- Picks up muscle signals from the skin inside a prosthetic socket and leads them to an amplifier outside the soft liner.
- Three stand in a row at each amplifier, 8 mm apart.
- From the skin outward it meets 4.5 mm of silicone liner with a 2 mm hole, then the amplifier, 3.2 mm thick, with an M2 thread right through.
- Nothing may stand out beyond the amplifier's outer face.
- No tool reaches the skin side once the liner is made. The only access is through the amplifier's threaded hole, from outside.
- It rests on sweating skin all day under light pressure, and must neither corrode nor leave a sharp mark.
- 600 a year.

Contact, conductor and fastener can be one turned piece. I choose stainless 316 for the sweat, with 1 µm of gold for a steady contact.

The head is 4.5 mm across and 1.4 mm high. Its edge is rounded by 1.2 mm, so it presses into the skin without a rim, and 3.5 mm stays free between neighbours. The M2 stud is 7.5 mm long: 4.5 mm through the liner and 3 mm into the amplifier, ending 0.2 mm below its outer face. Only the last 4 mm are threaded.

Since a tool can come only from outside, the drive is in the stud's end: a hexagon socket 0.9 mm across flats and 1.2 mm deep. A key through the amplifier's hole draws the dome in against the liner. The soft silicone gives no firm stop, and at 0.4 mm of pitch half a turn past first touch uses up the 0.2 mm at the stud's end. So the dome is set by depth, not by feel: the key stops while the end still lies below the amplifier's outer face. The socket leaves a thin wall inside an M2 thread, so it is for light tightening only. It is broached last, over a drilled hole that runs 0.6 mm deeper.

The model, in CadQuery:

```python
"""Electrode dome. Its stud is drawn into the amplifier from outside the liner, by a hexagon key."""

import math

import cadquery as cq

DOME_D = 4.5
DOME_HEIGHT = 1.4
DOME_STUD = 7.5
DOME_KEY = 0.9
DOME_KEY_DEPTH = 1.2

dome = (
    cq.Workplane("XY")
    .circle(DOME_D / 2)
    .extrude(-DOME_HEIGHT)
    .faces("<Z")
    .edges()
    .fillet(DOME_HEIGHT - 0.2)
)
stud = cq.Workplane("XY").circle(1).extrude(DOME_STUD).faces(">Z").edges().chamfer(0.2)  # M2

key = (
    cq.Workplane("XY", origin=(0, 0, DOME_STUD))
    .polygon(6, DOME_KEY / math.cos(math.pi / 6))
    .extrude(-DOME_KEY_DEPTH)
)
hole = (
    cq.Workplane("XY", origin=(0, 0, DOME_STUD))
    .circle(DOME_KEY / 2)
    .extrude(-(DOME_KEY_DEPTH + 0.6))
)

result = dome.union(stud).cut(key).cut(hole)
```
